- Carries a flooded motor in the middle of each lift duct of an underwater drone. Water flows past it both ways.
- Datum: the motor's axis and its seat. Depths count away from the motor.
- Motor: 24 mm across, two M2 threads 9.5 mm either side of the axis, crosswise. Its shaft ends 2.5 mm below the seat and carries a 7 mm clip; both turn.
- Duct: about 40.2 mm bore; its rim ends 3 mm below the seat. Two notches in it, 8 mm wide, face fore and aft.
- Two posts outside the duct, 28 mm fore and aft of the axis, end level with the seat. They have pilot holes for 2.2 mm screws with 4.2 mm heads.
- The fairing's skin lies about 11 mm below the seat.
- Thrust 7 N either way, torque 0.065 N m.
- 4,000 a year, in sea water.

The duct offers two notches and two posts, so the motor sits on a bridge: a 26 mm disc with an arm 7.6 mm wide to each post. At 3 mm thickness it lies flush with the duct's rim.

The load is light. Half the thrust, 3.5 N, acts 15 mm from the disc's edge on a modulus of 7.6 × 3²/6 = 11.4 mm³, which gives under 5 MPa. Glass-filled nylon moulds this in one piece, is stiff enough to keep the propeller centred and doesn't corrode.

Below the disc, a closed cap 6 mm high gives the shaft's end and clip a free space of at least 9.6 mm diameter, and keeps weed and fingers off them. Rims 2.2 mm high surround the two post screws' heads. A thin cross arm, 1.8 mm wide, reaches to about 0.3 mm from the duct wall. Everything stays within 9 mm of the seat, inside the skin. The mould parts at the seat, so that face is flat.

The model, in CadQuery:

```python
"""Spider."""

import math
import cadquery as cq

DUCT_D = 40.4
POST_X = 28
MOTOR_SCREW_R = 9.5
SPIDER_D, SPIDER_T, SPIDER_ARM, SPIDER_CAP = 26, 3, 7.6, (14, 6)
SPIDER_STAY, SPIDER_EYE = (DUCT_D - 0.8, 1.8), (7.2, 4.8, 2.2)  # the thin cross arm; the rim round each screw's head


def turned(*profile):
    """A profile of (radius, z), revolved."""
    return cq.Workplane("XZ").polyline(profile).close().revolve(360, (0, 0, 0), (0, 1, 0))


def pin(x, y, d, z0, z1, draft):
    """A drafted round that is d across at z0 and grows toward z1."""
    r1 = d / 2 + abs(z1 - z0) * math.tan(math.radians(draft))
    return turned((0, z0), (d / 2, z0), (r1, z1), (0, z1)).translate((x, y, 0))


def spider_hollow():
    return pin(0, 0, SPIDER_CAP[0] - 4.4, 2 - SPIDER_T - SPIDER_CAP[1], 0, 1)


arm = cq.Workplane("XY").slot2D(2 * POST_X + SPIDER_ARM, SPIDER_ARM).extrude(-SPIDER_T, taper=1)
stay = cq.Workplane("XY").slot2D(*SPIDER_STAY, 90).extrude(-SPIDER_T, taper=1)

body = (
    cq.Workplane("XY")
    .circle(SPIDER_D / 2)
    .extrude(-SPIDER_T, taper=1)
    .union(arm)
    .union(stay)
    .union(pin(0, 0, SPIDER_CAP[0] - 0.2, -SPIDER_T - SPIDER_CAP[1], -1, 1))
)
body = body.faces("<Z").edges().fillet(0.8)
body = body.cut(spider_hollow())

for x in (-POST_X, POST_X):
    body = body.union(pin(x, 0, SPIDER_EYE[0], -SPIDER_T - SPIDER_EYE[2], -1, 1))
    body = body.cut(pin(x, 0, SPIDER_EYE[1], -SPIDER_T, -SPIDER_T - SPIDER_EYE[2], 1))

post_holes = (
    cq.Workplane("XY", origin=(0, 0, 1))
    .pushPoints([(-POST_X, 0), (POST_X, 0)])
    .circle(1.25)
    .extrude(-12)
)
motor_holes = (
    cq.Workplane("XY", origin=(0, 0, 1))
    .pushPoints([(0, -MOTOR_SCREW_R), (0, MOTOR_SCREW_R)])
    .circle(1.1)
    .extrude(-12)
)

result = body.cut(post_holes).cut(motor_holes)
```
